A robot's forearm must be stopped if its control fails at full speed. This part takes the blow once and is then replaced.

- Absorb 1.2 kJ along its axis. The lug that strikes it bears 190 kN.
- A stalled drive pushes with 38 kN and must leave no lasting mark.
- It stands in a round seat, 36 mm across and 4 mm deep, in the end face of a steel block. An M5 thread opens in the middle of the seat's floor.
- The lug arrives 41 mm from the block's face. A bought polyurethane pad, 3 mm thick and 36 mm across, lies between; its push-in stem is 8 mm long and can be ordered to suit.
- A dealer must be able to change it with a hex key.
- Dusty hall, 0 to 40 °C.
- 600 a year.

The part must yield at a steady force between 38 and 190 kN, so I make it a short tube that folds. Mild steel S235 stretches far without cracking, and turning from bar gives an even wall.

The outside is 35.9 mm for the 36 mm seat, and the bore is 28 mm. That leaves 396 mm² of wall, which starts to yield at 396 x 235 = 93 kN. As it hardens I expect about 110 kN, so 1.2 kJ takes 11 mm of the 38 mm deep bore. A drop test must confirm this. The stalled drive causes only 38,000 / 396 = 96 MPa.

The length is 42 mm: 4 in the seat and 38 outside it, with the 3 mm pad making up the 41. A 4 mm floor with a 5.5 mm hole takes one M5 screw, put in through the open mouth before the pad. The cup is painted against rust, except on the 4 mm that stand in the seat and on the end face there: a coat of 0.05 mm a side would fill the 0.1 mm of play. That end is greased instead.

The part in CadQuery (millimetres):

```python
"""Elbow crush cup. Its open mouth is at z = 0, and the end that stands in the block's seat is at z = 42."""

import cadquery as cq

CLEAR = {3: 3.4, 4: 4.5, 5: 5.5, 6: 6.6, 8: 9, 10: 11, 12: 13.5, 16: 17.5}  # ISO 273

EASY = 0.1
ELBOW_CUP = dict(d=36, bore=28, length=42, floor=4)
CUP_M = 5
lead = 0.5

cup = ELBOW_CUP

crush = (
    cq.Workplane("XY")
    .circle((cup["d"] - EASY) / 2)
    .extrude(cup["length"])
    .edges("%CIRCLE")
    .chamfer(lead)
    .faces("<Z")
    .workplane()
    .hole(cup["bore"], cup["length"] - cup["floor"])
    .faces(">Z")
    .workplane()
    .hole(CLEAR[CUP_M])
)

result = crush
```
